This gear turns the hollow input shaft of a robot's base reducer. Heights are from the shaft's end face, upward.

- Shaft: 87.96 mm outside at its end, 49 bore, six M5 threads 10 deep on a 75 circle.
- Pinion: 28 teeth, module 1.5, 20°, its axis 98.25 mm away, teeth from −4 to +16. The step-down must be about 3.7.
- A ball bearing 60 × 78 × 10 supports the upper end, from +23 to +33. Its outer ring floats.
- A fixed sleeve, 45 mm across, passes through the middle.
- The reducer's case ends at −12; a shelf over the rim of the gear begins at +18.

Peak torque is 42 N m at the gear, top speed 1164 rpm, with frequent reversals. It runs in grease that must circulate from above to below. Play matters, since it reaches the tool. Make 200 a year.

The centre distance fixes the teeth: 2 × 98.25 / 1.5 − 28 = 103, a ratio of 3.68. At a pitch diameter of 154.5 mm, 42 N m is 540 N on a tooth. Over an 18 mm face that is about 45 MPa at the root, easy for quenched and tempered 42CrMo4. The flanks decide on hardening: against a steel pinion they see about 450 MPa of contact pressure, where this steel bears some 700, so the teeth need no later hardening that could distort them.

The blank is turned from bar. An 88 mm recess, 3 deep, centres it on the shaft, and a neck carries the 60 mm bearing seat with 0.02 of interference. Recess and seat are ground in one holding, and the teeth are hobbed last, true to both. That keeps the mesh even with little play.

The 49 mm bore clears the sleeve by 2 mm all round. Six M5 heads are sunk 6 mm into the web, and four 6.6 mm holes on a 118 circle let grease through.

The model, in build123d:

```python
"""Centre wheel."""

import math
from typing import NamedTuple
from build123d import *

PRESS = 0.02
LEAD = 0.6  # lead-in chamfers
PITCH = {3: 0.5, 4: 0.7, 5: 0.8, 6: 1, 8: 1.25, 10: 1.5, 12: 1.75}
CLEAR = {3: 3.4, 4: 4.5, 5: 5.5, 6: 6.6, 8: 9, 10: 11, 12: 13.5}
WAYS = {"+X": (1, 0, 0), "-X": (-1, 0, 0), "+Y": (0, 1, 0), "-Y": (0, -1, 0), "+Z": (0, 0, 1), "-Z": (0, 0, -1)}


class Holes(NamedTuple):
    """Like holes that open toward `way`, a side or a slant across y: "drill", "tap", "ream" or, in a jig and to the floor, "jig ream"; sink is the diameter and depth of a counterbore."""
    way: str
    spots: list
    d: float
    depth: float
    kind: str = "drill"
    sink: tuple = ()
    pitch: float = 0


class Turning(NamedTuple):
    """A turned piece about z: the (diameter, height) corners of its outside and its bore, from below."""
    outside: list
    inside: list
    lead: float = LEAD


def steps(start, *lengths):
    """Corners from `start` upward; each length is (diameter, end) or, for a cone, (diameter, diameter, end)."""
    corners = []
    for *sizes, end in lengths:
        corners += [(sizes[0], start)] * (corners[-1:] != [(sizes[0], start)]) + [(sizes[-1], end)]
        start = end
    return corners


def facing(way, at=(0, 0, 0)):
    """The plane through `at` that looks along `way`."""
    return Plane(at, x_dir=(1, 0, 0) if "Y" in way or "Z" in way else (0, 1, 0), z_dir=WAYS.get(way, way))


def ring(way, at, pcd, count, start=None):
    """Spots on a pitch circle; without a start they straddle the plane's x."""
    start = 180 / count if start is None else start
    turns = [math.radians(start + 360 * k / count) for k in range(count)]
    return [tuple(facing(way, at).from_local_coords((pcd / 2 * math.cos(t), pcd / 2 * math.sin(t)))) for t in turns]


CYCLOID_PILOT = 4
J1_BEARING = (60, 78, 10)
BASE_TOP = 205
CARRIER_Z = BASE_TOP - CYCLOID_PILOT
MODULE = 1.5
WHEEL_TEETH = 103
BACKLASH = 0.03
J1_INPUT_TOP, J1_INPUT_D, J1_INPUT_PCD, J1_INPUT_SCREWS = 80, 88, 75, 6
WHEEL_Z, WHEEL_WIDE, WHEEL_SINK = CARRIER_Z + J1_INPUT_TOP, 18, 3
J1_BEARING_Z = 304
SLEEVE = 45
WHEEL_TOP, WHEEL_SEAT = WHEEL_WIDE - WHEEL_SINK, J1_BEARING_Z - WHEEL_Z
WHEEL = Turning(steps(-WHEEL_SINK, (MODULE * (WHEEL_TEETH + 2), WHEEL_TOP), (J1_BEARING[0] + 4, WHEEL_SEAT), (J1_BEARING[0] + PRESS, WHEEL_SEAT + J1_BEARING[2])),
                steps(-WHEEL_SINK, (J1_INPUT_D, 0), (SLEEVE + 4, WHEEL_SEAT + J1_BEARING[2])))
WHEEL_HOLES = Holes("+Z", ring("+Z", (0, 0, WHEEL_TOP), J1_INPUT_PCD, J1_INPUT_SCREWS), CLEAR[5], 17, sink=(9, 6))
WHEEL_VENTS = Holes("+Z", ring("+Z", (0, 0, WHEEL_TOP), 118, 4), 6.6, 20)  # let the grease pass


def outline(*corners):
    """A polygon through (x, y) corners; a third number rounds that corner."""
    with BuildSketch() as shape:
        Polygon(*[corner[:2] for corner in corners], align=None)
        for x, y, *radius in corners:
            if radius:
                fillet(shape.vertices().sort_by_distance((x, y, 0))[0], radius[0])
    return shape.sketch


def spun(profile, plane=Plane.XY):
    """The profile of (radius, height) corners, revolved about the plane's normal."""
    with BuildPart() as body:
        revolve(Plane.XZ * outline(*profile), Axis.Z)
    return plane * body.part


def half_section(turning):
    """The (radius, height) corners round a turned piece, with every square outer corner chamfered."""
    corners, section = [Vector(d / 2, z) for d, z in turning.outside + turning.inside[::-1]], []
    for before, at, after in zip(corners[-1:] + corners, corners, corners[1:] + corners[:1]):
        back, on = (before - at).normalized(), (after - at).normalized()
        section += [at + back * turning.lead, at + on * turning.lead] if at.X and on.cross(back).Z > 0.999 else [at]
    return [(round(corner.X, 3), round(corner.Y, 3)) for corner in section]


def turned(turning):
    return spun(half_section(turning))


def prism(sketch, high, plane=Plane.XY):
    with BuildPart() as body:
        extrude(sketch, amount=high, dir=(0, 0, 1))
    return plane * body.part


def pitch_of(holes):
    return holes.pitch or PITCH[holes.d]


def hole_profile(holes, over=8):
    """Half a hole, from above its mouth down to the drill's point."""
    r, depth = holes.d / 2, holes.depth
    core, further = {"drill": (r, 0), "jig ream": (r, 0), "ream": (r - 0.1, 1.5)}.get(holes.kind) or (r - pitch_of(holes) / 2, 2.5 * pitch_of(holes))
    mouth = [(holes.sink[0] / 2, over), (holes.sink[0] / 2, -holes.sink[1]), (r, -holes.sink[1])] if holes.sink else [(r, 1)]
    pilot = [(core, -depth), (core, -depth - further)] if further else []
    return [(0, mouth[0][1]), *mouth, (r, -depth), *pilot, (0, -depth - further - core * math.tan(math.radians(20)))]


def drill(*groups):
    for holes in groups:
        tool = spun(hole_profile(holes))
        add([facing(holes.way, spot) * tool for spot in holes.spots], mode=Mode.SUBTRACT)


def tooth_gaps(teeth, bottom, top):
    """The gaps of a spur gear, 20 degree involute, with a tooth on +x."""
    pitch, pressure = MODULE * teeth / 2, math.radians(20)
    base, tip = pitch * math.cos(pressure), pitch + 1.1 * MODULE
    start = max(pitch - MODULE, base + 0.05)
    flank = []
    for r in (start + (tip - start) * k / 5 for k in range(6)):
        roll = math.acos(base / r)
        half = (math.pi * MODULE / 2 + BACKLASH) / (2 * pitch) + math.tan(roll) - roll - math.tan(pressure) + pressure
        flank.append((r * math.cos(half), r * math.sin(half)))
    other = [(x, -y) for x, y in flank]
    with BuildSketch() as gap:
        with BuildLine():
            Spline(flank)
            ThreePointArc(flank[0], (pitch - 1.25 * MODULE, 0), other[0])
            Spline(other)
            Line(flank[-1], other[-1])
        make_face()
    cutter = prism(gap.sketch, top - bottom + 2, Plane.XY.offset(bottom - 1))
    return [Rot(0, 0, (k + 0.5) * 360 / teeth) * cutter for k in range(teeth)]


with BuildPart() as wheel:
    add(turned(WHEEL))
    drill(WHEEL_HOLES, WHEEL_VENTS)
    add(tooth_gaps(WHEEL_TEETH, -WHEEL_SINK, WHEEL_TOP), mode=Mode.SUBTRACT)

result = wheel.part
```
